- A frame under a robot vacuum's main roller. It keeps the roller in place and rugs out. The owner removes it by hand to clear hair, and must not be able to refit it the wrong way round.
- Datum: x from the robot's centreline, y forward from the roller's axis, z from the floor.
- Roller: axis at z = 18.5, sweeps 19.5 mm radius, x = ±75.
- Chassis plate: z = 9 to 11. Windows 11 x 7 mm centred at y = 27.9, x = ±61 and y = -27.9, x = ±54.
- Roller housing above the plate: out to y = ±23.
- Skids under the plate, 2 mm wide, to lift the robot over thresholds: x = ±69, y = 26.5 to 47; level at z = 5.5 as far as y = 32, then sloping up to the plate.
- Bearing block to hold up: underside at z = 9, x = -82 to -89.
- Gear case: hangs to z = 7.7 at x = 84 to 97.
- A scraper strip, 150 x 6 mm, is glued underneath from y = -17 back.
- Lowest point allowed: z = 5.5. Wheels begin at x = ±109.
- 100,000 a year.

Hand removal and one-way fitting decide the fixing: four spring clips moulded on, in the windows at ±61 mm in front and ±54 mm behind. Turned round, they miss.

Each clip is a loop that rises to z = 22 and hangs down again, with a barb that overlaps the plate's edge by 0.6 mm. The long leg keeps strain low. Even if the outer leg did all the bending, it would see 1.5 x 1.55 x 0.6 / 9.2² = 1.6 %, which ABS stands. Its free end reaches the underside, where a finger can press it.

The frame runs from z = 5.5 to 9, hollowed to a 1.8 mm plate inside its rim. That clears the gear case by 0.4 mm. A pad rises from the plate to hold up the bearing block.

The mouth is 158 x 33 mm. At the plate's upper face the roller sweeps 16 mm to each side, so 0.5 mm remains. The front edge slopes up to ride over rug pile. The front clips' free ends hang below that slope, to z = 5.5, and a push from ahead would free their barbs; they rely on the chassis's skids beside them to ride up a threshold first. It is injection moulded in one shot, clips included.

CAD program (build123d, mm):

```python
"""Roller guard."""

from build123d import *

DRAFT = 0.6
FLOOR_Z, FLOOR_TOP = 9, 11
ROLLER_HALF = 75
HOOD_HALF = 82
BLOCK_T = 6.4
GUARD_Z, GUARD_X, GUARD_HALF, MOUTH_HALF = 5.5, (-93, 101), 26, 16.5
CLIP_X, CLIP_W, CLIP_TOP = {1: 61, -1: 54}, 10, 22  # front and rear clips differ, so the guard goes on one way only
SIDE = Plane.YZ  # sketch in (y, z), depth along x
FAR = 300


def both(*faces):
    return [f for face in faces for f in (face, face.mirror(Plane.YZ))]


def outline(*corners):
    """A face through corners (x, y) or (x, y, radius)."""
    face = Face(Wire.make_polygon([c[:2] for c in corners]))
    for x, y, r in (c for c in corners if len(c) > 2 and c[2]):
        face = face.fillet_2d(r, [face.vertices().sort_by_distance((x, y, 0))[0]])
    return face


def rect(x0, x1, y0, y1, r=0):
    return outline((x0, y0, r), (x1, y0, r), (x1, y1, r), (x0, y1, r))


def centred(w, h, r=0, x=0, y=0):
    return rect(x - w / 2, x + w / 2, y - h / 2, y + h / 2, r)


def drafted(sketch, start, end, draft=DRAFT, on=Plane.XY):
    """Solids that have the sketch's size at start and narrow toward end."""
    solids = []
    for face in (f for s in (sketch if isinstance(sketch, list) else [sketch]) for f in s.faces()):
        solid = Solid.extrude(Pos(Z=start) * face, (0, 0, end - start))
        if draft:
            sides = [f for f in solid.faces() if abs(f.normal_at().Z) < 0.01]
            solid = solid.draft(sides, Plane((0, 0, start), z_dir=(0, 0, end - start)), draft)
        solids.append(on.location * solid)
    return solids


def pad(sketch, start, end, draft=DRAFT, on=Plane.XY):
    add(drafted(sketch, start, end, draft, on))


def pocket(sketch, start, end, draft=DRAFT, on=Plane.XY):
    add(drafted(sketch, start, end, draft, on), mode=Mode.SUBTRACT)


GUARD_RAMP = [(GUARD_HALF - 4, GUARD_Z), (GUARD_HALF + 1.5, GUARD_Z), (GUARD_HALF + 1, GUARD_Z + 2.5)]
CLIP_LOOP = [(GUARD_HALF, GUARD_Z), (GUARD_HALF + 0.6, CLIP_TOP - 1.4), (GUARD_HALF + 2.4, CLIP_TOP - 1.4), (GUARD_HALF + 3.9, GUARD_Z)]
CLIP_BARB = [(GUARD_HALF + 5.1, GUARD_Z), (GUARD_HALF + 5.3, FLOOR_TOP + 0.1), (GUARD_HALF + 6, FLOOR_TOP + 0.1)]

top, edge = GUARD_Z + 1.8, GUARD_HALF
clip = outline((edge - 1.4, GUARD_Z), *CLIP_LOOP, *CLIP_BARB, (edge + 6, FLOOR_TOP + 0.7), (edge + 4.6, FLOOR_TOP + 3.5), (edge + 3.7, CLIP_TOP, 1), (edge - 0.7, CLIP_TOP, 1))
with BuildPart() as guard:
    pad(rect(*GUARD_X, -edge, edge, 5), GUARD_Z, FLOOR_Z)
    pocket(outline(*GUARD_RAMP), -FAR, FAR, 0, SIDE)  # rides over a rug's pile
    pocket(rect(GUARD_X[0] + 3, GUARD_X[1] - 2, 3.5 - edge, edge - 3.5, 2), FLOOR_Z, top)
    pad(rect(-HOOD_HALF - BLOCK_T - 1.8, -HOOD_HALF - 2, -5, 5), top, FLOOR_Z)  # holds the bearing block up
    pocket(centred(2 * ROLLER_HALF + 8, 2 * MOUTH_HALF, 3), GUARD_Z, top, 0)
    add([blank & drafted(face, -FAR, FAR, 0, SIDE)[0] for face, x in zip(both(clip), CLIP_X.values()) for blank in drafted(both(centred(CLIP_W, FAR, 0, x)), GUARD_Z, CLIP_TOP)])

result = guard.part
```
